Below the frame of a toy quadcopter we need a belly that also houses its battery. Children swap the pack by hand, by its pull tab, from the tail.

Origin at the middle of the cross axle, x along it, y to the tail, z up. The pack is 19 wide, 22 long and 7.0 to 7.5 thick. Its front belongs at y −12 and its underside at z −11.7; foam above presses it down. In a fall it pushes toward the tail with 5.5 N and must stay in. A pull of about 10 N should free it.

The frame's underside is at z −2. Three 1.2 × 5 screws, heads 2.3 across, go up through this part at (0, −16.3) and (±8.3, 14.4). The upper cover's sides hang to z −4.7 between y ±7.8. Arms, down to z −3.9, run to motor pods centred 27.6 mm out on the diagonals. 100,000 a year.

The pack must hold in a fall yet come out by hand, and a loose door would get lost. So the catch is part of the floor, which calls for a plastic that flexes repeatedly: PP, moulded, with a 0.9 mm wall.

Two slits free a tongue 11 mm wide, 4.5 mm long up to its lip. The lip stands 1.3 mm high, 0.3 mm behind the pack. Its front slopes at 70° to hold the pack, and its tail side at 35° so that a new pack rides over. The floor around bends too; the release force needs testing.

Guides 19.6 mm apart centre the pack, and two stops set its front. The tail end is open for the tab. A window above the lip lets the mould reach it.

The sides are lowered to z −4.8 for the arms and the cover's sides. The screw heads sit in recesses, and collars round the two rear ones keep the pack off them.

The part in CadQuery (millimetres):

```python
"""Lower shell."""

import math
import cadquery as cq

MOTOR_SQUARE = 39
DRAFT, SEAT_DRAFT = 1, 0.6          # on walls; in seats and on ribs
SEAM = -2                           # where the shells meet, and the underside of the frame's plate
ARM_W = 2.9
KEEL_BOTTOM = -3.9
POD_D = 8.6
WALL, SEAM_GAP = 0.9, 0.1
SHUT_DRAFT = 4
NOSE = [(0, -19.9, 9.5), (6.6, -16.4, 1)]
CHEEK = (12.8, -12.6, 2.5)
TAIL = [(16, -25, 1), (16, 18.7, 1), (5.2, 15.9, 1), (2.6, 16.5, 1)]
SKIRT_BOTTOM = -4.7
NOTCH_PLAY = 0.2
TUB_TOP = [*NOSE, (7.1, -15.1, 0.4), CHEEK, (13.3, -8, 15), (13.3, 9.5, 1), (11.5, 10.2, 0.5), (11, 19, 1)]
TUB_LOW = [(0, -14.9, 20), (6.3, -14.6, 1), (7.1, -14.3, 0.4), (12.5, -12.6, 2.5), (13.1, -8, 15), (13.1, 9.3, 1), (11.3, 10, 0.5), (10.8, 18.8, 1)]
TUB_BOTTOM, TUB_EDGE = -12.6, 2.3
TOOTH_X, TOOTH_W, TOOTH_TOP, TOOTH_BOTTOM = 3.4, 1.8, -5.6, -8.6
SCOOP_D, SCREW_SEAT = 2.7, SEAM - 0.6
BAY_W, BAY_MOUTH, BAY_TOP, BAY_SLOPE = 19.6, 11.8, KEEL_BOTTOM, 42
SHROUD_D = 3.9                      # a collar round each tail screw keeps the cell off its head
GUIDE_T, GUIDE_L, GUIDE_TOP, GUIDE_PLAY = 0.7, 16, -8.5, 0.3
STOP_X, STOP_TOP = 6, -6
CATCH_W, CATCH_SLIT, CATCH_FREE = 11, 1.2, 4.5                  # free from its root to the lip
CATCH_H, CATCH_LAND, CATCH_PLAY = 1.3, 0.3, 0.3                 # its lip
CATCH_BACK, CATCH_RAMP = 70, 35     # the lip's slopes, toward the cell and toward the tail
WINDOW_PLAY = 0.7                   # a window in the bridge lets the mould reach the lip
VENT_X, VENT_Y, VENT_W, VENT_L = 6.1, -5.5, 1.4, 7
CLEAR_D = 1.5
RECESS_D = 2.5
NOSE_SCREW = (0, -16.3)
TAIL_SCREW = (8.3, 14.4)
TAIL_SCREWS = [TAIL_SCREW, (-TAIL_SCREW[0], TAIL_SCREW[1])]
SHELL_SCREWS = [NOSE_SCREW, *TAIL_SCREWS]
CELL_SIZE, CELL_FRONT = (19, 22, 7.5), -12                      # the pack at its largest, far forward, so that the body hangs level
CELL_FLOOR, CELL_REAR = TUB_BOTTOM + WALL, CELL_FRONT + CELL_SIZE[1]


def slope(degrees):
    return math.tan(math.radians(degrees))


def polar(radius, degrees, across=0):
    """The point at that radius and bearing, moved across to its left."""
    c, s = math.cos(math.radians(degrees)), math.sin(math.radians(degrees))
    return radius * c - across * s, radius * s + across * c


def mirrored(corners):
    return [(-x, y, r) for x, y, r in reversed(corners)]


def both_sides(half):
    """A symmetric outline from the corners of its +x half."""
    return half + mirrored([corner for corner in half if corner[0]])


def outline(corners, z=0, inset=0):
    """A level wire through corners (x, y, radius) that run anticlockwise, drawn in by inset."""
    points, arcs = [cq.Vector(x, y) for x, y, _ in corners], []
    for k, (point, (_, _, radius)) in enumerate(zip(points, corners)):
        come, go = (point - points[k - 1]).normalized(), (points[(k + 1) % len(points)] - point).normalized()
        turn = math.atan2(come.cross(go).z, come.dot(go))
        point = point + cq.Vector(-come.y - go.y, come.x + go.x) * (inset / (1 + come.dot(go)))
        radius = max(radius - math.copysign(1, turn) * inset, 0.15)
        reach = radius * math.tan(abs(turn) / 2)
        arcs.append((point - come * reach, point + go * reach, -math.copysign(radius, turn)))
    start = arcs[0][0]
    wire = cq.Workplane("XY", origin=(0, 0, z)).moveTo(start.x, start.y)
    for (_, end, radius), (following, _, _) in zip(arcs, arcs[1:] + arcs[:1]):
        wire = wire.radiusArc((end.x, end.y), radius).lineTo(following.x, following.y)
    return wire.close().val()


def prism(corners, z0, z1, draft=DRAFT, inset=0):
    """An outline at z0 that narrows toward z1 by its draft."""
    wires = [outline(corners, z0, inset), outline(corners, z1, inset + abs(z1 - z0) * slope(draft))]
    return cq.Workplane(obj=cq.Solid.makeLoft(wires, True))


def block(x0, x1, y0, y1, z0, z1, draft=DRAFT):
    """A rectangle at z0 that narrows toward z1 by its draft."""
    return (
        cq.Workplane("XY", origin=((x0 + x1) / 2, (y0 + y1) / 2, z0))
        .rect(abs(x1 - x0), abs(y1 - y0))
        .extrude(z1 - z0, taper=draft)
    )


def post(at, d, z0, z1, draft=DRAFT):
    """A circle at z0 that narrows toward z1 by its draft."""
    return cq.Workplane("XY", origin=(*at, z0)).circle(d / 2).extrude(z1 - z0, taper=draft)


def tub(wall=0):
    """The lower shell as one solid, with its receding chin and rounded bottom; with wall, the room inside it."""
    knee, edge = TUB_BOTTOM + TUB_EDGE, TUB_EDGE - wall
    wide, long = TUB_LOW[4][0], -TUB_LOW[0][1]
    rounding = []
    for angle in (0, 20, 40, 60, 90):
        out, down = polar(edge, angle)
        fx, fy = 1 - (edge - out) / wide, 1 - (edge - out) / long
        rounding.append(outline(both_sides([(x * fx, y * fy, r * fx) for x, y, r in TUB_LOW]), knee - down, wall))
    sides = cq.Solid.makeLoft([outline(both_sides(TUB_TOP), SEAM, wall), rounding[0]], True)
    bottom = cq.Solid.makeLoft(rounding)
    return cq.Workplane(obj=sides).union(cq.Workplane(obj=bottom))


def shell_skin():
    """The outside, with the scoop for the nose screw, the open end of the cell's bay and the recesses for the tail screws."""
    far = MOTOR_SQUARE
    pocket = prism(both_sides(TAIL), BAY_TOP, SEAM - WALL, 0, WALL).intersect(
        block(-BAY_W / 2, BAY_W / 2, BAY_MOUTH, far, BAY_TOP, SEAM, SHUT_DRAFT)
    )
    for at in TAIL_SCREWS:
        pocket = pocket.cut(post(at, SHROUD_D, BAY_TOP, SEAM, -DRAFT))

    ends = []
    for z in (BAY_TOP, TUB_BOTTOM - 1):
        front = BAY_MOUTH - (BAY_TOP - z) * slope(SHUT_DRAFT)
        width = BAY_W + 2 * (BAY_TOP - z) * slope(DRAFT)
        ends.append(cq.Workplane("XY", origin=(0, front + far / 2, z)).rect(width, far).val())
    mouth = cq.Workplane(obj=cq.Solid.makeLoft(ends, True))

    x, y = NOSE_SCREW
    scoop = prism(
        both_sides([(SCOOP_D / 2, y - far / 4, 0.3), (SCOOP_D / 2, y + SCOOP_D / 2, SCOOP_D / 2 - 0.05)]),
        SCREW_SEAT, TUB_BOTTOM, -SEAT_DRAFT,
    )
    ramp = (
        cq.Workplane("YZ")
        .polyline([
            (BAY_MOUTH, TUB_BOTTOM),
            (far / 2, TUB_BOTTOM),
            (far / 2, TUB_BOTTOM + (far / 2 - BAY_MOUTH) * slope(BAY_SLOPE)),
        ])
        .close()
        .extrude(far, both=True)
    )
    skin = (
        tub()
        .intersect(prism(both_sides(TAIL), SEAM, TUB_BOTTOM - 1, DRAFT))
        .cut(scoop)
        .cut(ramp)
        .cut(mouth)
        .cut(pocket)
    )
    for at in TAIL_SCREWS:
        skin = skin.cut(post(at, RECESS_D, SCREW_SEAT, BAY_TOP, -SEAT_DRAFT))
    return skin


def teeth():
    """Two windows in the chin."""
    return (
        cq.Workplane("XZ", origin=(0, CELL_FRONT - WALL, (TOOTH_TOP + TOOTH_BOTTOM) / 2))
        .pushPoints([(-TOOTH_X, 0), (TOOTH_X, 0)])
        .rect(TOOTH_W, TOOTH_TOP - TOOTH_BOTTOM)
        .extrude(POD_D)
        .edges("|Y")
        .fillet(0.35)
    )


def shell_notches():
    """The sides are lowered from arm to arm, for the canopy's skirts."""
    clear, near, far = (ARM_W / 2 + NOTCH_PLAY) * math.sqrt(2), BAY_W / 2, MOTOR_SQUARE
    side = [(near, -near - clear, 0.2), (far, -far - clear, 0.2), (far, far + clear, 0.2), (near, near + clear, 0.2)]
    right, left = [prism(corners, SKIRT_BOTTOM - SEAM_GAP, SEAM + 1, -SHUT_DRAFT) for corners in (side, mirrored(side))]
    return right.union(left)


def shell_hollow():
    """The room inside the lower shell, the cuts in its rim, the vents and the screw holes, less the cell's guides and stops."""
    far, floor = MOTOR_SQUARE / 2, TUB_BOTTOM + WALL / 2
    x, y = NOSE_SCREW
    hollow = tub(WALL).cut(block(-far, far, BAY_MOUTH + 0.15, far + POD_D, SEAM, TUB_BOTTOM, 0))
    half = SCOOP_D / 2 + WALL
    hollow = hollow.cut(prism(both_sides([(half, y - far / 2, 0.3), (half, y + half, half - 0.05)]), SEAM, TUB_BOTTOM, -SEAT_DRAFT))
    for side in (-1, 1):
        inner = side * (CELL_SIZE[0] / 2 + GUIDE_PLAY)
        hollow = hollow.cut(block(inner, inner + side * GUIDE_T, -GUIDE_L / 2, GUIDE_L / 2, GUIDE_TOP, floor, -SEAT_DRAFT))
        hollow = hollow.cut(block(side * STOP_X - GUIDE_T / 2, side * STOP_X + GUIDE_T / 2, -far, CELL_FRONT - 0.05, STOP_TOP, floor, -SEAT_DRAFT))
    hollow = hollow.union(shell_notches())
    half = CATCH_W / 2 + WINDOW_PLAY
    hollow = hollow.union(block(-half, half, BAY_MOUTH - WALL, catch_profile()[2][0] + WINDOW_PLAY, SEAM - WALL, SEAM, 0))
    vents = (
        cq.Workplane("XY", origin=(0, 0, TUB_BOTTOM))
        .pushPoints([(VENT_X, VENT_Y), (-VENT_X, VENT_Y)])
        .slot2D(VENT_L, VENT_W, 90)
        .extrude(2 * WALL)
    )
    slits = (
        cq.Workplane("XY", origin=(0, 0, TUB_BOTTOM))
        .pushPoints([(side * (CATCH_W + CATCH_SLIT) / 2, CELL_REAR + CATCH_PLAY) for side in (-1, 1)])
        .slot2D(2 * CATCH_FREE, CATCH_SLIT, 90)
        .extrude(2 * WALL)
    )
    hollow = hollow.union(vents).union(slits)
    for at in SHELL_SCREWS:
        hollow = hollow.union(post(at, CLEAR_D, SEAM, SCREW_SEAT, 0))
    return hollow


def catch_profile():
    """The end of the floor's tongue in y and z: a ramp leads the cell in over the lip, whose steep back then holds it."""
    floor, foot = CELL_FLOOR, CELL_REAR + CATCH_PLAY
    crest = foot + CATCH_H / slope(CATCH_BACK)
    tip = crest + CATCH_LAND + CATCH_H / slope(CATCH_RAMP)
    return [(foot, TUB_BOTTOM), (tip, TUB_BOTTOM), (tip, floor), (crest + CATCH_LAND, floor + CATCH_H), (crest, floor + CATCH_H), (foot, floor)]


def catch():
    return cq.Workplane("YZ").polyline(catch_profile()).close().extrude(CATCH_W / 2, both=True)


def make_lower_shell():
    return shell_skin().cut(shell_hollow()).cut(teeth()).union(catch())


result = make_lower_shell()
```
